Two of these go into each grinding spindle, 400 a year, to clamp the bearing inner rings on the shaft and throw coolant away from them at 22,000 rpm. With the inner ring's face as zero, the ring is 30 mm inside and 38 mm outside, and the shaft carries full M30 × 1 thread from 2 to 16 mm. A fixed ring with a 37.5 mm bore surrounds the nut up to 5 mm at one end of the spindle and 6 mm at the other; beyond it lies a 51 mm pocket, closed by a cover at 18.5 mm. The nut is tightened to 30 N m, carries 480 N of bearing preload, must not work loose, and should allow the assembled rotor to be trimmed to balance grade G1.

Clamping and slinging can share one piece, because both need a true face on the shaft. At 30 N m the nut clamps with about 30 / (0.2 × 0.03) = 5,000 N, well above the preload.

The hub is 37 mm across and 7 mm long. It runs 0.25 mm inside the fixed ring and holds the flange at least 1 mm beyond it. The flange is 46 mm across and 10 mm thick, leaving 2.5 mm to the pocket wall and 1.5 mm to the cover.

Two opposed M4 holes take set screws with brass pads, which lock on the thread without spoiling it and balance each other. The outer face has two 4 mm holes for a pin spanner and four M3 holes for trim screws.

Tempered 42CrMo4 tube is turned and threaded in one chucking, so the face is square to the thread. Face and rim are then ground on a thread mandrel.

The part in OpenSCAD (millimetres):

```openscad
// Slinger nut.

$fn = 96;
eps = 0.01;

DRILL_POINT = 118;
LABYRINTH_L = 5;
NUT_THREAD_D = 30;
NUT_D = 46;
NUT_W = 17;
HUB_D = 37;
HUB_L = LABYRINTH_L + 2;  // runs in the labyrinth ring
PINS = 2;
PIN_CIRCLE = 38.5;
PIN_D = 4;
PIN_DEPTH = 4;
LOCK_D = 4;
LOCK_AT = NUT_W - 3.5;
TRIMS = 4;
TRIM_ANGLE = 45;
TRIM_D = 3;
TRIM_PITCH = 0.5;
TRIM_TAP_DEPTH = 6;
TRIM_DRILL_DEPTH = 7.5;

// Solid of revolution, from the (diameter, z) corners of its half section.
module turned(corners)
    rotate_extrude()
        polygon([for (c = corners) [c[0] / 2, c[1]]]);

// A blind tapped hole, to be cut downward from z = 0.
module tapped(d, pitch, tap_depth, drill_depth) {
    drill_d = d - pitch;
    point = drill_d / 2 / tan(DRILL_POINT / 2);
    turned([
        [0, eps],
        [0, -drill_depth - point],
        [drill_d, -drill_depth],
        [drill_d, -tap_depth],
        [d, -tap_depth],
        [d, eps]
    ]);
}

// Copies of the children around the z axis.
module polar(radius, count, start = 0)
    for (i = [0 : count - 1])
        rotate([0, 0, start + i * 360 / count])
            translate([radius, 0, 0])
                children();

difference() {
    turned([
        [NUT_THREAD_D, 0],
        [HUB_D, 0],
        [HUB_D, HUB_L],
        [NUT_D, HUB_L],
        [NUT_D, NUT_W],
        [NUT_THREAD_D, NUT_W]
    ]);

    translate([0, 0, NUT_W]) {
        polar(PIN_CIRCLE / 2, PINS)
            translate([0, 0, -PIN_DEPTH])
                cylinder(d = PIN_D, h = PIN_DEPTH + eps);
        polar(PIN_CIRCLE / 2, TRIMS, TRIM_ANGLE)
            tapped(TRIM_D, TRIM_PITCH, TRIM_TAP_DEPTH, TRIM_DRILL_DEPTH);
    }

    translate([0, 0, LOCK_AT])
        rotate([90, 0, 0])
            cylinder(d = LOCK_D, h = NUT_D + 2 * eps, center = true);
}
```
